At each end of a camera's tilt shaft, a part passes the turning moment to a yoke. That makes 2,000 a year. Distances count outward from the inner ring of the shaft's bearing, which the part must press on. The shaft is 8 mm across with flats 5.92 mm apart. It ends at 6.7 mm and has an M4 thread in its end, for a button-head screw with a 9 mm washer.

A fixed cover has its outer face at 5.2 mm and a 13 mm hole round the shaft. In a shallow recess of that face lies a felt ring, 12 mm inside and 18 mm outside, whose free face stands at 6.35 mm and wants 0.15 mm of squeeze. The yoke bears on the part's outer face, at 10.2 mm. It is lowered across that face with a 26.2 mm wide seat, and then held by three M3 screws, 120 degrees apart on a 9.5 mm radius. With the shaft's flats upright, one screw sits straight above its axis. The joint slips at 3 N m, and one end may have to carry all of it.

The yoke slides across the hub's outer face, so nothing may stand proud of it. A 9.5 mm well, 3.2 mm deep, takes washer and screw head and leaves the head 0.2 mm below.

A 12 mm stem passes through cover and felt and presses on the bearing's inner ring. Behind it a 26 mm flange, 4 mm thick, squeezes the felt by 0.15 mm and gives the M3 screws their thread. At 3 N m each screw position carries 105 N.

The hole is broached to 6 mm across the flats. If one hub takes the full 3 N m, the flats see about 46 MPa on average over 6.7 mm, which suits 6061-T6. The broached fit has 0.08 mm of play. The well's floor lies 0.3 mm beyond the shaft's end, so the M4 screw clamps the hub and not the shaft. That clamping has to keep the play from showing. The three M3 holes are drilled and tapped, and the rest is plain turning from bar.

The part in CadQuery (millimetres):

```python
"""Hub. z runs outward along the shaft from its middle; the face of the bearing's inner ring, the brief's datum, is at z = 45.3."""

import cadquery as cq

TILT_BEARING = (8, 22, 7, 12.5)
UPRIGHT_X = 38.3
SHAFT_END = 52
SHAFT_FLATS = 6
HUB_STEM_D, HUB_D, HUB_X, HUB_FACE_X, HUB_SCREW_R = 12, 26, 51.5, 55.5, 9.5

TILT_BORE, _, TILT_WIDE, _ = TILT_BEARING
FLATS_PLAY = 0.04
HUB_WELL_D, HUB_WELL_X = 9.5, SHAFT_END + 0.3

stem, r, start = HUB_STEM_D / 2, HUB_D / 2, UPRIGHT_X + TILT_WIDE

body = (
    cq.Workplane("XZ")
    .polyline([
        (0, start),
        (stem - 0.3, start),
        (stem, start + 0.3),
        (stem, HUB_X),
        (r, HUB_X),
        (r, HUB_FACE_X - 0.4),
        (r - 0.4, HUB_FACE_X),
        (HUB_WELL_D / 2, HUB_FACE_X),
        (HUB_WELL_D / 2, HUB_WELL_X),
        (0, HUB_WELL_X),
    ])
    .close()
    .revolve(360, (0, 0), (0, 1))
)

shaft_hole = (
    cq.Workplane("XY", origin=(0, 0, start))
    .rect(SHAFT_FLATS, TILT_BORE + FLATS_PLAY)
    .extrude(HUB_FACE_X - start)
)

screw_holes = (
    cq.Workplane("XY", origin=(0, 0, HUB_X))
    .polarArray(HUB_SCREW_R, 90, 360, 3)
    .circle(3 / 2)
    .extrude(HUB_FACE_X - HUB_X)
)

result = body.cut(shaft_hole).cut(screw_holes)
```
